This is the front of a folding easel's head, the piece people see and carry it by. Measure from the point midway between the two head bolts, on this plate's rear face.

- The M8 bolts run fore and aft, 39 mm to each side.
- A 25 mm square leg turns on each, from upright to 14.7 degrees outward at the foot. It lies 2.5 to 27.5 mm behind the datum, and its top is 20 mm above the bolt.
- A folding spreader joins the two legs 750 mm down from their bolts. It has two links, 230 mm from hole to hole, with a rivet at the centre. Open, the links take the load that spreads the legs.
- This plate must stop both legs at 14.7 degrees and cover most of their sawn tops.
- A bracket for the third leg bears on the rear face between the legs, within 16 mm of the middle. Its two wings lie 30.3 to 32.3 mm behind the datum and rise 20 mm above the bolts.

The third leg pushes up with at most 100 N, shared by the bolts. Dry rooms. 20,000 a year.

Stopping two legs and covering their tops takes a face with three flanges, which one progressive die can fold from 2 mm mild steel. Tumbling takes the edges off for the hand, and powder coat finishes it.

The face is 55 mm high. Each side flange reaches 29.5 mm back, past the whole depth of the tube, and the open leg bears on its lower end, about 28 mm below the bolt. The sides slant 8.5 degrees, so the head is about 106 mm wide at the top and 122 at the bottom. Much more slant would foul the closed leg, whose top corner has 0.6 mm left.

A tilting leg's corner rises to 22.5 mm above the bolt, so the underside of the top flange is at 25 mm. That flange is 88 mm wide and ends flush with the wings behind; only the outer 7.5 mm of a closed leg's top stays uncovered. A 2 mm notch at each end of its bend keeps it from tearing into the sides. The bolt holes are 8.5 mm, with room for the coat.

The part in CadQuery (millimetres):

```python
"""Head plate. Face, top and two sides. The origin is midway between the head bolts, on the front faces of the legs: 2.5 mm behind the plate's rear face, with y toward the rear. The open legs bear on the sides, so that the head can't rock and swing the rear leg askew."""

from math import asin, cos, radians, sin, sqrt, tan
import cadquery as cq

TUBE = 25
SPREADER_AT = 750  # down the front leg from its head bolt
M8_HOLE = 8.5
PLAY = 0.3
HEAD_WASHER = 2.5
SHEET, SHEET_R, CORNER = 2, 2, 2  # thickness, inside bend radius, corners of the blanks
HEAD_BOLT_X = 39
HEAD_ABOVE, HEAD_BELOW, HEAD_SLOPE = 27, 28, radians(8.5)  # the face, and the slant of its sides
PLATE_Y, WING_Y = -HEAD_WASHER, TUBE + HEAD_WASHER + PLAY  # inner faces of this plate and of the wings on the third leg's bracket
SIDE_END = 27  # rear edge of the side flanges, which stop the front legs
TOP_W, TOP_END = 88, WING_Y + SHEET  # the top flange covers the tube ends
NOTCH_W, NOTCH_DEEP = 2, 6  # relief at each end of its bend
LINK = 230
PAST_CENTRE = 8  # the centre rivet stops this far below the outer pivots; play adds up to 2
SAG = asin(PAST_CENTRE / LINK)
SPLAY = asin((LINK * cos(SAG) - HEAD_BOLT_X) / SPREADER_AT)
SIDE_X = HEAD_BOLT_X + HEAD_BELOW * tan(SPLAY) + (TUBE / 2 - SHEET_R * cos(SPLAY - HEAD_SLOPE)) / cos(SPLAY)  # lower end of a side's bend
SIDE_LENGTH = (HEAD_ABOVE + HEAD_BELOW) / cos(HEAD_SLOPE)


def flange(plane, end, length):
    """Bend and flange, from the edge of the face at the plane's origin back to y = end, with rounded rear corners."""
    outer, bend_y = SHEET_R + SHEET, PLATE_Y + SHEET_R
    return (
        cq.Workplane(plane)
        .moveTo(0, PLATE_Y - SHEET)
        .threePointArc((outer * sqrt(0.5), bend_y - outer * sqrt(0.5)), (outer, bend_y))
        .lineTo(outer, end)
        .lineTo(SHEET_R, end)
        .lineTo(SHEET_R, bend_y)
        .threePointArc((SHEET_R * sqrt(0.5), bend_y - SHEET_R * sqrt(0.5)), (0, PLATE_Y))
        .close()
        .extrude(length)
        .faces(">Y")
        .edges()
        .filter(lambda e: e.Length() < 2 * SHEET)
        .fillet(CORNER)
    )


top_bend = HEAD_ABOVE - SHEET - SHEET_R
side_top = SIDE_X - SIDE_LENGTH * sin(HEAD_SLOPE)
right = [(SIDE_X, -HEAD_BELOW), (side_top, HEAD_ABOVE), (TOP_W / 2, HEAD_ABOVE), (TOP_W / 2, top_bend)]
notch_x = (TOP_W + NOTCH_W) / 2

plate = (
    cq.Workplane("XZ", origin=(0, PLATE_Y, 0))
    .polyline(right + [(-x, z) for x, z in reversed(right)])
    .close()
    .extrude(SHEET)
    .pushPoints([(-notch_x, HEAD_ABOVE), (notch_x, HEAD_ABOVE)])
    .slot2D(2 * NOTCH_DEEP, NOTCH_W, 90)
    .cutBlind(SHEET)
    .pushPoints([(-HEAD_BOLT_X, 0), (HEAD_BOLT_X, 0)])
    .circle(M8_HOLE / 2)
    .cutBlind(SHEET)
)

side = flange(
    cq.Plane(
        origin=(SIDE_X, 0, -HEAD_BELOW),
        xDir=(cos(HEAD_SLOPE), 0, sin(HEAD_SLOPE)),
        normal=(-sin(HEAD_SLOPE), 0, cos(HEAD_SLOPE)),
    ),
    SIDE_END,
    SIDE_LENGTH,
)
top = flange(cq.Plane(origin=(TOP_W / 2, 0, top_bend), xDir=(0, 0, 1), normal=(-1, 0, 0)), TOP_END, TOP_W)

result = plate.union(top).union(side).union(side.mirror("YZ"))
```
